We join a gearbox to its motor by squeezing a slit sleeve onto the motor's 19 mm shaft. I need the part that does the squeezing.

The sleeve is 22.98 mm outside and 15 mm long, slit into four jaws. Measured from its open end, at 7.5 mm, one jaw has a flat seat 8.5 mm across and 0.5 mm deep. The opposite jaw has a 3.5 mm hole at the same station, for keeping your part on the sleeve while it is loose.

The joint must hold twice the motor's 9 N m peak, without play. It turns at 3,000 rpm inside a 56 mm bore, so it should be near balance. The fitter has one opening, about 9 mm clear, in line with the flat seat, and a straight hexagon driver. The gearbox stays closed meanwhile. Yearly need: 300.

With one opening and a straight driver, the force has to be radial: an M8 set screw through a closed ring. It presses one jaw, and the ring pulls the opposite jaw in. Holding 18 N m takes 18/(2 × 0.12 × 0.0095) = 7.9 kN; the screw gives about 11 kN at 12 N m.

The ring is 44 mm outside, 23 mm inside and 15 mm wide, which leaves 6 mm to the bore around it. At the screw's hole only 7 x 10.5 mm of section is left, and simple bending there is 0.318 × 11,000 × 16.75/129 = 455 MPa. Hence tempered 42CrMo4, turned from bar. The 10.5 mm wall also gives the thread its length.

Opposite the screw, a 3 mm hole takes a pin that enters the jaw's hole and keeps the loose ring in place. Two blind holes beside it, 3 mm across and 5 mm deep, offset the screw's hollow socket.

The model, in OpenSCAD:

```openscad
// Clamp collar.

$fn = 192;

LEAD_IN = 0.5;  // chamfer of the ring's bore and outer edges
HUB_SLEEVE_D = 23;
COLLAR_D = 44;
COLLAR_W = 15;
COLLAR_SCREW_D = 8;
COLLAR_PIN_D = 3;
// two holes beside the pin balance the screw's socket
COLLAR_BALANCE_D = 3;
COLLAR_BALANCE_DEPTH = 5;
COLLAR_BALANCE_APART = 9;

eps = 0.01;

// A ring about Z, with a lead-in at both ends of its bore and its outside.
module ring(outside_d, inside_d, w) {
    ro = outside_d / 2;
    ri = inside_d / 2;
    rotate_extrude()
        polygon([
            [ri + LEAD_IN, 0], [ro - LEAD_IN, 0],
            [ro, LEAD_IN], [ro, w - LEAD_IN],
            [ro - LEAD_IN, w], [ri + LEAD_IN, w],
            [ri, w - LEAD_IN], [ri, LEAD_IN]
        ]);
}

// Places children at height z on the side that faces angle, with their z pointing outwards.
module side(angle, level, z) {
    rotate([0, 0, angle])
        translate([level, 0, z])
            rotate([0, 90, 0])
                children();
}

// A blind hole below z = 0, with the drill's point.
module drilled(d, depth) {
    rotate_extrude()
        polygon([
            [0, -depth - 0.3 * d], [d / 2, -depth],
            [d / 2, eps], [0, eps]
        ]);
}

COLLAR_BALANCE_Z = [for (way = [-1, 1]) (COLLAR_W + way * COLLAR_BALANCE_APART) / 2];

difference() {
    ring(COLLAR_D, HUB_SLEEVE_D, COLLAR_W);

    for (hole = [[0, COLLAR_SCREW_D], [180, COLLAR_PIN_D]])
        side(hole[0], COLLAR_D / 2, COLLAR_W / 2)
            translate([0, 0, -COLLAR_D / 2])
                cylinder(d = hole[1], h = COLLAR_D / 2 + eps);

    for (z = COLLAR_BALANCE_Z)
        side(180, COLLAR_D / 2, z)
            drilled(COLLAR_BALANCE_D, COLLAR_BALANCE_DEPTH);
}
```
